The steel handle of an outdoor gas valve is bare, hard-edged and the colour of the pipework. It needs a covering that is comfortable to push and easy to spot.

Datum: the valve stem's axis at the handle's underside; x along the handle.

- The handle is a strip 10 mm wide and 2.28 mm thick. It rises at 45° from x = 10.5 by 13.3 mm, then runs 31 mm almost level. It ends in a 5 mm radius centred at x = 54.8.
- Leave x below 14 mm free, so that a socket reaches the nut on the stem.
- The pipe's axis lies 17.7 mm below the datum. A hose clamp reaches 20 mm from that axis, from x = 18 outward, and must be cleared.
- The covering must not slide off in use: 8 N to turn, 75 N in a careless shove.
- It lives in sun and rain, over 400 mm from the burner's centre.
- 10,000 a year.

Red PVC is moulded directly over the finished lever. It then follows the crank without gaps, and the bend inside it keeps it from being pulled straight off.

The section is an oval, 13.4 mm wide and 4.5 mm thick. That puts 1.1 mm of PVC above and below the strip and 1.7 mm at its edges, where the fingers push. The far end is rounded all over, so the steel's tip is covered.

The grip begins at x = 16, which keeps the nut free for its socket. On the sloping part its underside clears the clamp's near edge by about 2 mm. A thicker covering would use up that gap.

PVC is soft enough to be kind to the hand, but it softens with heat. The distance from the burner is what makes it usable, and a long firing should confirm that.

CAD program (CadQuery, mm):

```python
"""Grip."""

from math import cos, radians, sin, tan
import cadquery as cq

lever_t = 2.28
lever_w = 10
crank_x, crank_rise, crank_angle, handle_angle, handle_l, bend_r = 10.5, 13.3, 45, 2, 31, 2.3
grip_x, grip_w, grip_wall = 16, 13.4, 1.1
crank_dir = cq.Vector(cos(radians(crank_angle)), sin(radians(crank_angle)))
handle_dir = cq.Vector(cos(radians(handle_angle)), sin(radians(handle_angle)))
knee = cq.Vector(crank_x, lever_t / 2)
elbow = knee + cq.Vector(crank_rise / tan(radians(crank_angle)), crank_rise)
handle_end = elbow + handle_dir * handle_l


def crank_path(end):
    """The lever's centre line from the knee over the rounded elbow to the end."""
    setback = (bend_r + lever_t / 2) * tan(radians(crank_angle - handle_angle) / 2)
    bend_start = elbow - crank_dir * setback
    bend_end = elbow + handle_dir * setback
    return (
        cq.Workplane("XZ")
        .moveTo(knee.x, knee.y)
        .lineTo(bend_start.x, bend_start.y)
        .tangentArcPoint((bend_end.x, bend_end.y), relative=False)
        .lineTo(end.x, end.y)
        .wire()
    )


def section_plane(point, direction):
    """The plane across the centre line, with its x along the lever's width."""
    return cq.Plane(
        origin=(point.x, 0, point.y), xDir=(0, 1, 0), normal=(direction.x, 0, direction.y)
    )


def make_lever():
    """The cranked part of the lever, with its round end."""
    length = handle_end.x
    plan = (
        cq.Workplane("XY")
        .center(length / 2, 0)
        .slot2D(length + lever_w, lever_w)
        .extrude(2 * crank_rise)
    )
    return (
        cq.Workplane(section_plane(knee, crank_dir))
        .rect(2 * lever_w, lever_t)
        .sweep(crank_path(handle_end + handle_dir * handle_l))
        .intersect(plan)
    )


def grip_blank():
    """The grip's outside: an oval swept over the lever's crank and rounded off at the tip."""
    thick = lever_t + 2 * grip_wall
    flat = (grip_w - thick) / 2
    tip = (
        cq.Workplane(section_plane(handle_end, handle_dir))
        .moveTo(0, -thick / 2)
        .lineTo(flat, -thick / 2)
        .threePointArc((grip_w / 2, 0), (flat, thick / 2))
        .lineTo(0, thick / 2)
        .close()
        .revolve(180, (0, 0, 0), (0, -1, 0))
    )
    inboard = cq.Workplane("YZ").rect(2 * grip_w, 4 * crank_rise).extrude(grip_x)
    return (
        cq.Workplane(section_plane(knee, crank_dir))
        .slot2D(grip_w, thick)
        .sweep(crank_path(handle_end))
        .union(tip)
        .cut(inboard)
    )


result = grip_blank().cut(make_lever())
```
